Four of these legs hold a 26 kg bench instrument up on rubber feet, so 1,600 are needed a year.

Each leg hangs under a sheet-steel deck on a welded M5 stud, 12 mm long, of class 4.8. The stud has a weld collar 6.5 mm across and 1 mm high at its root. The rubber foot below is 25 mm across at its top, and its M5 screw reaches 8.6 mm into the leg. The foot's top must lie level with the rim of the deck's skirt, 37.34 mm below the deck's underside. The nearest skirt wall is 16 mm from the stud's axis.

On an uneven bench two legs may carry everything, 128 N each. If the instrument is then dragged, the rubber can push sideways with as much again, 12 mm below the leg. Spilt solvent may reach it.

A plain round leg does this job: 6061 bar parted to 37.34 mm and tapped at both ends. At 22.2 mm it is 7/8 inch bar, so the outside needs no turning, and it stays 5 mm clear of the skirt.

The width matters when the instrument is dragged. 128 N acting 49 mm below the deck tips the leg about its edge, 11.1 mm from the stud, which pulls the stud with at most 128 x 49 / 11.1 = 570 N. An M5 stud of class 4.8 bears over 4,000 N.

One 4.2 mm hole right through serves both M5 threads, each reaching 14 mm in from its end. At the top a recess, 7 mm wide and 2 mm deep, clears the weld collar. Without it the leg would stand on the collar and not on the deck. That leaves 10 mm of the stud in thread, twice its diameter.

CAD program (build123d, mm):

```python
"""Leg."""

from build123d import *

LEFT, RIGHT, FRONT, REAR, DOWN, UP = (Vector(v) for v in ((-1, 0, 0), (1, 0, 0), (0, -1, 0), (0, 1, 0), (0, 0, -1), (0, 0, 1)))
HANGING = (Align.CENTER, Align.CENTER, Align.MAX)
CUT = Mode.SUBTRACT
CORE = {3: 2.5, 4: 3.3, 5: 4.2, 6: 5, 6.35: 5.5, 12: 10.5}
BASE_H = 40
BASE_T = 2.66
LEG_D = 22.2
LEG_H, LEG_THREAD, LEG_RECESS = BASE_H - BASE_T, 14, (7, 2)


def drill(way, points, d, depth):
    """Holes into a face that looks along way."""
    with Locations(*[Plane(p, z_dir=way) for p in points]):
        Cylinder(d / 2, depth, align=HANGING, mode=CUT)


def turned(profile):
    with BuildSketch(Plane.XZ) as section:
        Polygon(*profile, align=None)
    revolve(section.sketch, Axis.Z)


LEG_PROFILE = [(0, 0), (LEG_D / 2, 0), (LEG_D / 2, LEG_H), (0, LEG_H)]

with BuildPart() as leg:
    turned(LEG_PROFILE)
    drill(UP, [(0, 0, LEG_H)], CORE[5], LEG_H)
    drill(UP, [(0, 0, LEG_H)], 5, LEG_THREAD)
    drill(UP, [(0, 0, LEG_H)], *LEG_RECESS)
    drill(DOWN, [(0, 0, 0)], 5, LEG_THREAD)

result = leg.part
```
